Oil running off a vibration table's granite slab is caught in a moat. Design the front half of its upright wall, for 20 tables a year; the rear half meets it at y = 0, outside faces at x = ±474.

Datum: slab centre, at the top of the flat steel flange on which the wall stands.
- The slab reaches ±457.2 mm both ways. Flange screws with 13 mm heads stand at x = ±488 and y = -494.
- A plate slides overhead at z = 177. The rim takes a bought rubber trim for a 5 mm edge, 3 mm high above it.
- Front face: an M16 return union at x = -180, z = 18, with a 24 mm hexagon nut inside. Behind the nut, a pump draws the oil through an elbow turned down to z = -3.6; the moat's floor is at z = -6.6. A 0.9 kg pressure switch has M5 screws at x = 103 and 181, z = 29 and 131, reaching 5 mm in.
- Left side: a switch bracket's M4 screws at y = -391 and -359, z = 119 and 137, reaching 4 mm in.

Oil may stand up to the rim. No leaks.

Every joint in an oil-tight wall is a possible leak, so this half is one strip of S235, laser-cut and bent to a U. Its corners need no weld. The only upright seams are where the halves meet, in the middle of the sides and away from the fittings.

The 5 mm sheet suits the trim and gives an M5 screw six turns. Switch and bracket therefore need no nuts inside the moat, and locker seals their threads. Oil up to the rim presses with only 870 x 9.81 x 0.158 = 1.3 kPa.

The front face stands at y = -480, about 18 mm outside the stone on its inner side and 7.5 mm clear of the screw heads. At 158 mm high, the wall and its trim stay 16 mm under the sliding plate.

The return hole is 16.5 mm wide and sits low, yet its lower edge is 16 mm above the moat's floor. It is the elbow that lets the pump empty the moat, down to the last 3 mm. At 18 mm up, the nut's corners clear the flange by 4 mm. The wall is painted after welding.

The model, in FreeCAD:

```python
"""Front wall."""

import FreeCAD as App
import Part
from FreeCAD import Vector

MOAT_W, MOAT_L, MOAT_H, MOAT_T, MOAT_R = 948, 960, 158, 5, 6
GASKET_FITTED = 1.6
TRIM_T = 3
RETURN_X = -180
RETURN_Z = 18
RETURN_HOLE = 16.5
FLOOR_T = 25
SKIN_H = 130
DECK_T = 30
SWITCH_X = 142
SWITCH_Z = 80
SWITCH_LUGS = (78, 102)
TRIP_Y = -375
BRACKET_T = 4
BRACKET_PITCH = 32
BRACKET_SCREW_DROPS = (36, 54)
NUT_ROOM = 8
M4, M5 = 4, 5
DECK_Z = FLOOR_T + SKIN_H + DECK_T
FLANGE_Z = DECK_Z + GASKET_FITTED
WALL_Z = FLANGE_Z + MOAT_T
SHELF_Z = WALL_Z + MOAT_H + TRIM_T + NUT_ROOM + BRACKET_T


def row(pitch, count=2):
    return [(k - (count - 1) / 2) * pitch for k in range(count)]


def rounded_block(width, length, radius):
    """Block from y = -length to 0, its two upright edges at -length rounded."""
    block = Part.makeBox(width, length, MOAT_H, Vector(-width / 2, -length, 0))
    corners = [
        e for e in block.Edges
        if abs(e.CenterOfMass.y + length) < 0.01 and abs(e.CenterOfMass.z - MOAT_H / 2) < 0.01
        and e.BoundBox.ZLength > MOAT_H / 2
    ]
    return block.makeFillet(radius, corners)


def make_rear_wall():
    outer = rounded_block(MOAT_W, MOAT_L / 2, MOAT_R + MOAT_T)
    inner = rounded_block(MOAT_W - 2 * MOAT_T, MOAT_L / 2 - MOAT_T, MOAT_R)
    return outer.cut(inner)


def hole(at, inward, diameter):
    """Cutter through the wall, from a place on its outer face."""
    return Part.makeCylinder(diameter / 2, MOAT_T, Vector(*at), inward)


SWITCH_SCREWS = [(SWITCH_X + x, -MOAT_L / 2, SWITCH_Z + z) for x in row(SWITCH_LUGS[0]) for z in row(SWITCH_LUGS[1])]
BRACKET_SCREWS = [(-MOAT_W / 2, TRIP_Y + y, SHELF_Z - drop - WALL_Z) for drop in BRACKET_SCREW_DROPS for y in row(BRACKET_PITCH)]

holes = [hole((RETURN_X, -MOAT_L / 2, RETURN_Z), Vector(0, 1, 0), RETURN_HOLE)]
holes += [hole(at, Vector(0, 1, 0), M5) for at in SWITCH_SCREWS]
holes += [hole(at, Vector(1, 0, 0), M4) for at in BRACKET_SCREWS]

result = make_rear_wall().cut(holes)
Part.show(result)
```
